The front end of a caulking gun's cradle stops a cartridge, 49 mm in diameter, that is being pushed forward with up to 2,000 N. The cartridge's nozzle, on a 14.7 mm thread, sticks out through this part along the axis and is lowered in from above. While being loaded, the cartridge can be pushed back until its front is 11.4 mm behind the stopping face. Two steel straps 25 mm wide, centred 17° below the horizontal on either side, lap over the outside from 4.5 mm behind the front face and carry the load away; their upper edges lie about 5 mm above the axis. The cradle gets wet and dirty and is dropped nose first. Yearly need: 100,000.

The part is a cup 51 mm inside and 16 mm deep, so that its wall centres the cartridge and gives the straps 11.5 mm of lap for spot welds. A slot 22 mm wide runs from the axis out through the top; it clears the nozzle's thread by 3.6 mm a side.

The wall is 13.7 mm deep inside, 2.3 mm more than the cartridge can draw back, so a full rim would block loading. Towards the top I cut it away: at the rim it ends 3.5 mm above the axis, and only near the floor does it rise to 23 mm.

With the slot, the floor is an open ring that tends to spread under load, hence 2.3 mm sheet. It is S355 strip, drawn from a full round blank. Slot and rim are trimmed after drawing, since an open cup would pull out of shape in the die. The floor's strength at 2,000 N is to be tested.

CAD program (FreeCAD, mm):

```python
"""Yoke."""

import FreeCAD as App
import Part
from FreeCAD import Vector

YOKE_SHEET = 2.3
CUP_BORE = 51
YOKE_DEEP = 16
CUP_CORNER = 2.5  # inside radius, restruck in the second draw
NOZZLE_SLOT = 22  # clears the cartridge's 14.7 nozzle thread
YOKE_RELIEF = [(-1, 23, 0), (4.5, 23, 2), (6, 11, 4), (9, 8.5, 2), (9.5, 4.5, 2), (YOKE_DEEP + 0.5, 3.5, 0), (20, 3.5, 0), (20, 30, 0),
               (-1, 30, 0)]  # depth, height; cut well back, so that cartridges to 218 long swing in


def relief_form(corners, half_width):
    points = [Vector(half_width, y, z) for z, y, radius in corners]
    face = Part.Face(Part.makePolygon(points + points[:1]))
    form = face.extrude(Vector(-2 * half_width, 0, 0))
    for z, y, radius in corners:
        if radius:
            middle = Vector(0, y, z)
            edge = min(form.Edges, key=lambda e: e.CenterOfMass.distanceToPoint(middle))
            form = form.makeFillet(radius, [edge])
    return form


def cup_form(sheet, skin, deep):
    """The draw punch of a cup, grown by skin."""
    r = CUP_BORE / 2 + skin
    bottom = sheet - skin
    form = Part.makeCylinder(r, deep - bottom, Vector(0, 0, bottom))
    rim = min(form.Edges, key=lambda e: e.CenterOfMass.z)
    return form.makeFillet(CUP_CORNER + skin, [rim])


slot = Part.makeCylinder(NOZZLE_SLOT / 2, YOKE_DEEP).fuse(
    Part.makeBox(NOZZLE_SLOT, CUP_BORE, YOKE_DEEP, Vector(-NOZZLE_SLOT / 2, 0, 0))
)
relief = relief_form(YOKE_RELIEF, CUP_BORE)

yoke = (
    cup_form(YOKE_SHEET, YOKE_SHEET, YOKE_DEEP)
    .cut(cup_form(YOKE_SHEET, 0, YOKE_DEEP))
    .cut(slot)
    .cut(relief)
    .removeSplitter()
)

result = yoke
Part.show(result)
```
